On a two-legged robot this piece hangs under the ankle pitch servo and carries the foot, which rolls 30° each way. The datum is the flat underside of the pitch servo's carrier, midway between two M3 clamp rods.

- The rods are 13 mm to the front and rear, and come down through the carrier.
- The foot's roll axis runs fore and aft, 29.5 mm below.
- Front: the roll servo's horn face is 23.75 mm forward. It has four M3 threads on a 14 mm circle and a centre screw that must stay reachable.
- Rear: a flanged ball bearing, 5 × 8 × 2.5 mm, with its flange's inner face 28.25 mm back. A fixed shoulder ends at 25.75.
- The sole's upper face is 13 mm below the roll axis.
- The foot carries up to 19 N. The roll servo stalls at 1.08 N m.

Two are needed a year.

The foot must be held at both ends of its roll axis, so the fork is a U with its legs down, laser-cut from 5052-H32 strip 20 mm wide and bent twice.

The roll servo's torque enters through the front leg alone and twists the web on its way to the rods. In 1.5 mm strip that is 3 × 1,080 / (20 × 1.5²) = 72 MPa of shear, against about 110 at yield. In 1 mm strip it would be 162 and the fork would stay bent.

The legs end 10 mm below the axis with corners of 8 mm radius. Square corners would reach 13.7 mm down at 30° of roll and hit the sole. The round ones reach 10.7.

Rod and horn holes are 3.1 mm, so they locate the fork. A 5 mm hole opens to the horn's centre screw. Horn holes and the reamed 7.99 mm bearing seat are made after bending, so that they line up.

The model, in CadQuery:

```python
"""Ankle fork. Legs up; the one at -x goes on the roll horn, the other holds the bearing."""

import math
import cadquery as cq

PLATE = 2
STRIP = 1.5
HEAVY_STRIP = 2
ANGLE_T = 3
M3_FIT = 3.1  # horn screws and clamp rods locate what they pass through
SERVO_L = 40.5
SERVO_NOSE = 10  # output to the near end
SERVO_TAIL = SERVO_L - SERVO_NOSE
SPLINE_TOP = 43
HORN_D = 20
HORN_Z = SPLINE_TOP + 2
HORN_CIRCLE = 14
HORN_SQUARE = HORN_CIRCLE / math.sqrt(2)
HORN_HOLES = [(x * HORN_SQUARE / 2, y * HORN_SQUARE / 2) for x in (-1, 1) for y in (-1, 1)]
HORN_EYE = 5  # a driver reaches the horn's centre screw
CLINCH_H = 1.5
SEAT, LEAD_IN = 7.99, 0.3  # reamed N7, 0.01 tight on the outer ring, whose flange lies between the link and the washer
PIVOT_GAP = 0.5
LINK_FACE = PIVOT_GAP + PLATE  # from the sleeve's seat to the link's outer face
FORK = HORN_Z + HEAVY_STRIP + PIVOT_GAP  # inside width of thigh and shin
SERVO_BACK = HORN_Z - FORK / 2  # from a fork's middle to the servo's bottom
ANKLE = 62
ROD_Y = 13
FORK_W = 20
FORK_END = HORN_D / 2
FORK_ROUND = 8
FORK_REAR = SERVO_BACK + ANGLE_T + CLINCH_H + LINK_FACE - STRIP
FORK_TOP = SERVO_TAIL + HEAVY_STRIP  # below the ankle pitch axis
FORK_DROP = ANKLE - FORK_TOP


def channel(left, right, height, t, width):
    """A U, with its web on z = 0 and its outer faces at x = left and right."""
    return (
        cq.Workplane("XZ")
        .polyline([
            (left, height), (left, 0), (right, 0), (right, height),
            (right - t, height), (right - t, t), (left + t, t), (left + t, height),
        ])
        .close()
        .extrude(width / 2, both=True)
        .edges("|Y").edges(">>Z[1]").fillet(t)
        .edges("|Y").edges("<Z").fillet(2 * t)
    )


fork = channel(-FORK / 2 - STRIP, FORK_REAR + STRIP, FORK_DROP + FORK_END, STRIP, FORK_W)
fork = fork.edges("|X").edges(">Z").fillet(FORK_ROUND)
fork = (
    fork.faces("<Z").workplane(origin=(0, 0, 0))
    .pushPoints([(-ROD_Y, 0), (ROD_Y, 0)])
    .hole(M3_FIT, STRIP)
)
fork = (
    fork.faces("<X").workplane(origin=(0, 0, FORK_DROP))
    .hole(HORN_EYE, STRIP)
)
fork = (
    fork.faces("<X").workplane(origin=(0, 0, FORK_DROP))
    .pushPoints(HORN_HOLES)
    .hole(M3_FIT, STRIP)
)
fork = (
    fork.faces(">X").workplane(origin=(0, 0, FORK_DROP))
    .hole(SEAT, STRIP)
)
fork = (
    fork.faces(">X").edges("%CIRCLE")
    .edges(cq.selectors.RadiusNthSelector(0))
    .chamfer(LEAD_IN)
)

result = fork
```
